Four of these in each light, 16,000 a year, hold a folding steel leg to the inside of a hanger and serve as its hinge and stop pins. Measured inwards from the hanger's inner face, there is a 1 mm gap that a disc spring of 8.2 mm bore must fill exactly, then the leg, 2.5 mm thick with 8.5 mm holes; the light's head turns past at 6 mm. An M4 countersunk screw comes through the hanger and ends 5.2 mm inside that face. The spring pushes the leg inwards with about 300 N, and a stop pin takes about 200 N sideways. The leg turns often, outdoors, and must never loosen the joint.

The turning leg must stay out of the clamped stack. The barrel is therefore 3.5 mm long, equal to the gap plus the leg, and the screw draws its end tight against the hanger. The leg turns on the barrel, and the spring always gets its 1 mm.

The barrel is 8 mm across, which leaves 2 mm of wall round the M4 thread. A hexagon 10 mm across flats holds the leg on. It overlaps the 8.5 mm hole by about 30 mm2, so 300 N gives 10 MPa.

The hexagon is only 1.7 mm thick, because the head passes 0.8 mm beyond it. The thread runs through barrel and hexagon, 5.2 mm in all, and the screw fills it.

Stainless 304 suits the rain. The shape is a short stepped blank, cold-headed and then tapped.

The part in OpenSCAD (millimetres):

```openscad
// Sleeve nut. z = 0 is the hexagon's face against the leg; z runs outwards, and the barrel's end at z = 3.5 meets the hanger's inner face.

$fn = 96;

LEG_T = 2.5;
SLEEVE_D = 8;
SLEEVE_AF = 10;
SLEEVE_T = 1.7;
LEG_GAP = 1;
BORE_D = 4;

eps = 0.01;

difference() {
    union() {
        translate([0, 0, -SLEEVE_T])
            cylinder(h = SLEEVE_T, d = SLEEVE_AF / cos(30), $fn = 6);
        translate([0, 0, -SLEEVE_T / 2])
            cylinder(h = SLEEVE_T / 2 + LEG_T + LEG_GAP, d = SLEEVE_D);
    }
    translate([0, 0, -SLEEVE_T - eps])
        cylinder(h = SLEEVE_T + LEG_T + LEG_GAP + 2 * eps, d = BORE_D);
}
```
